- This piece turns with a micro servo, swings one gripper finger and drives an equal gear for the other finger.
- Datum: servo axis, with z = 0 on the fixed base's upper face. The servo's gear tower reaches z = 0.1.
- Servo horn: a white cross whose outer face lies at z = 4.4. Hub 7 mm in diameter and 3.8 mm deep overall; arms 1.6 mm thick. Long arms 14.6 mm overall, tapering from 7.4 to 6.2 mm; short arms 12.5 × 4 mm.
- Finger pin 31 mm from the axis: 4 mm steel barrel, upper end at z = 4.4, turning with this piece. The finger bears from below at z = 0.4.
- Mating gear 26 mm away: module 1, 25 teeth, 20°, shift 0.45, tip diameter 28.2 mm, with a tooth gap on its own arm's centre line. The two arms must mirror each other.
- A link 7.6 mm wide runs parallel to the arm, at the same height, as near as 8.6 mm between centre lines.
- Torque up to 0.225 N m; 22 N at the pin. Swing 83°.
- 300 a year.

Between the finger's bearing face and the horn's outer face there are 4 mm, and that is the thickness. It leaves 0.3 mm over the servo's tower. I print it flat in PETG, with the horn's pocket up.

The horn has two jobs to do here. Its hub centres the crank in a hole drilled to 6.9 mm, 0.1 mm tight. Its arms carry the torque in a pocket 1.6 mm deep, over a 2.4 mm floor. The pocket is drawn 0.15 mm wider than the arms, because it prints about that much small and isn't machined afterwards.

The wheel matches its partner's 25 teeth but has a tooth, not a gap, on the arm's centre line, so the arms mirror. The arm is 7.6 mm wide, which leaves 1 mm to the parallel link at the closest point. Its eye is reamed to 3.97 mm to grip the pin's barrel.

CAD program (FreeCAD, mm):

```python
"""Drive crank. z = 0 is its underside, which lies 0.4 mm above the base's upper face."""

import math
import FreeCAD as App
import Part
from FreeCAD import Vector

THROW = 31  # between the eyes of a crank or a link
TIGHT = 0.03  # a reamed seat under its barrel
LEAD_IN = 0.3  # at the bores and the pocket
HORN_L = 14.6
HORN_END_W = 6.2
HORN_WAIST_W = 7.4
HORN_CROSS_W = 4
HORN_T = 1.6
HORN_TURN = 10  # long arms against the crank's arm
MODULE = 1
TEETH = 25
PRESSURE_ANGLE = 20
SHIFT = 0.45  # leaves 0.18 of backlash, for printed flanks on axes that can't be adjusted
TIP_D = 28.2  # a contact ratio of 1.3, and 1.2 with the axes 0.15 further apart
DEDENDUM = 1.4  # modules; leaves 0.35 under the other wheel's tips
TIP_ROUND = 0.15  # height of a tooth's rounded tip
ROOT_ROUND = 0.5  # depth of the rounded root
CRANK_T = 4
ARM_W = 7.6
HORN_SEAT = 6.9  # drilled; grips the horn's hub all round
POCKET_ALLOWANCE = 0.15  # across the horn's arms; the pocket prints this much small, and then holds their flanks snugly
POCKET_END_GAP = 0.1  # at the snipped ends of the long arms
POCKET_CROSS_L = 14.6
SLEEVE_NUTS = {3: (4, 6, 2), 4: (6, 8, 2.5)}  # barrel (h8), head, key
PIN_D = SLEEVE_NUTS[3][0]
PIVOT_SEAT = PIN_D - TIGHT


def polar(radius, degrees):
    angle = math.radians(degrees)
    return Vector(radius * math.cos(angle), radius * math.sin(angle), 0)


def mouths(shape, *diameters):
    """The rims of the bores of these diameters."""
    return [e for e in shape.Edges
            if isinstance(e.Curve, Part.Circle) and any(abs(2 * e.Curve.Radius - d) < 1e-6 for d in diameters)]


def long_arms_outline(flank_gap, end_gap):
    """The horn's two tapered arms, along y."""
    quarter = [(HORN_WAIST_W / 2 + flank_gap, HORN_CROSS_W / 2 + flank_gap), (HORN_END_W / 2 + flank_gap, HORN_L / 2 + end_gap)]
    half = quarter + [(-x, y) for x, y in reversed(quarter)]
    points = [Vector(x, y, 0) for x, y in half + [(-x, -y) for x, y in half]]
    return Part.Face(Part.makePolygon(points + points[:1]))


def crank_blank(phase):
    """An involute wheel with its arm along -y; phase: pitches from the arm to a tooth."""
    alpha = math.radians(PRESSURE_ANGLE)
    pitch_r = MODULE * TEETH / 2
    base_r = pitch_r * math.cos(alpha)
    root_r = pitch_r + MODULE * (SHIFT - DEDENDUM)
    foot_r, shoulder_r = root_r + ROOT_ROUND, TIP_D / 2 - TIP_ROUND
    flank = []
    for k in range(5):
        radius = foot_r + (shoulder_r - foot_r) * k / 4
        roll = math.acos(base_r / radius)
        half = (math.pi / 2 + 2 * SHIFT * math.tan(alpha)) / TEETH + math.tan(alpha) - alpha - math.tan(roll) + roll
        flank.append((radius, math.degrees(half)))
    pitch = 360 / TEETH
    edges = []
    for tooth in range(TEETH):
        middle = (tooth + phase) * pitch - 90
        rising = [polar(radius, middle - half) for radius, half in flank]
        falling = [polar(radius, middle + half) for radius, half in reversed(flank)]
        for points in (rising, falling):
            curve = Part.BSplineCurve()
            curve.interpolate(points)
            edges.append(curve.toShape())
            if points is rising:
                edges.append(Part.Arc(rising[-1], polar(TIP_D / 2, middle), falling[0]).toShape())
        edges.append(Part.Arc(falling[-1], polar(root_r, middle + pitch / 2), polar(foot_r, middle + pitch - flank[0][1])).toShape())
    wheel = Part.Face(Part.Wire(edges)).extrude(Vector(0, 0, CRANK_T))

    r = ARM_W / 2
    left, right = Vector(-r, -THROW, 0), Vector(r, -THROW, 0)
    arm = Part.Face(Part.Wire([
        Part.LineSegment(Vector(-r, 0, 0), left).toShape(),
        Part.Arc(left, Vector(0, -THROW - r, 0), right).toShape(),
        Part.LineSegment(right, Vector(r, 0, 0)).toShape(),
        Part.LineSegment(Vector(r, 0, 0), Vector(-r, 0, 0)).toShape(),
    ])).extrude(Vector(0, 0, CRANK_T))
    return wheel.fuse(arm).removeSplitter()


crank = crank_blank(0)

# The horn is pressed in until its arms lie on the pocket's floor: its hub centres the crank, and its arms drive it
long_arms = long_arms_outline(POCKET_ALLOWANCE / 2, POCKET_END_GAP).extrude(Vector(0, 0, HORN_T))
cross_w = HORN_CROSS_W + POCKET_ALLOWANCE
cross = Part.makeBox(POCKET_CROSS_L, cross_w, HORN_T, Vector(-POCKET_CROSS_L / 2, -cross_w / 2, 0))
pocket = long_arms.fuse(cross).removeSplitter()
pocket.rotate(Vector(0, 0, 0), Vector(0, 0, 1), HORN_TURN)
pocket.translate(Vector(0, 0, CRANK_T - HORN_T))
crank = crank.cut(pocket)

# The pocket's rim lies well inside the teeth
rim = [e for e in crank.Edges
       if abs(e.CenterOfMass.z - CRANK_T) < 1e-6
       and math.hypot(e.CenterOfMass.x, e.CenterOfMass.y) < HORN_L / 2 + 1]
crank = crank.makeChamfer(LEAD_IN, rim)
crank = crank.cut(Part.makeCylinder(HORN_SEAT / 2, CRANK_T))

crank = crank.cut(Part.makeCylinder(PIVOT_SEAT / 2, CRANK_T, Vector(0, -THROW, 0)))
crank = crank.makeChamfer(LEAD_IN, mouths(crank, HORN_SEAT, PIVOT_SEAT))

result = crank
Part.show(result)
```
